Eight wafer carriers float and turn on gas over a hot graphite disc. One supply feeds them all through channels in the graphite, and each must get the same share. This insert meters the gas under one carrier.
- Seat: a hole of 3.84 mm, 3 mm deep, in the floor of a gas groove; nothing may stand out of it
- Passage below the seat: 1.84 mm
- These are sizes after coating; the graphite's coat adds 0.08 mm to every face, holes included
- Up to 1,200 °C
- Clean carrier gas only, no ammonia or chlorine
- 320 a year

The shares are equal only if the insert, and not the channel before it, sets the flow. Its bore of 0.8 mm has 0.50 mm² against 2.66 mm² in the passage below, about a fifth. Small differences between the channels then matter little.

Why not drill this hole in the graphite? The coat would narrow 0.8 mm to 0.64 mm and take 36% of the area, and any variation in the coat would change the flow. A bare metal insert keeps the bore as it was drilled.

Molybdenum stands 1,200 °C, and the clean gas does not attack it. The insert is turned, 3.8 mm outside, which leaves 0.04 mm in the seat for graphite cement. At 3 mm long it ends flush with the groove's floor.

The model, in CadQuery:

```python
"""Feed orifice."""

import cadquery as cq

COAT_ROOM = 0.2  # a fit's room for each piece that grows by 0.08 a side of SiC
ORIFICE_D, ORIFICE_BORE, ORIFICE_L = 4, 0.8, 3  # one under each satellite meters its gas

d = ORIFICE_D - COAT_ROOM
bore = ORIFICE_BORE
length = ORIFICE_L

result = cq.Workplane("XY").circle(d / 2).circle(bore / 2).extrude(length)
```
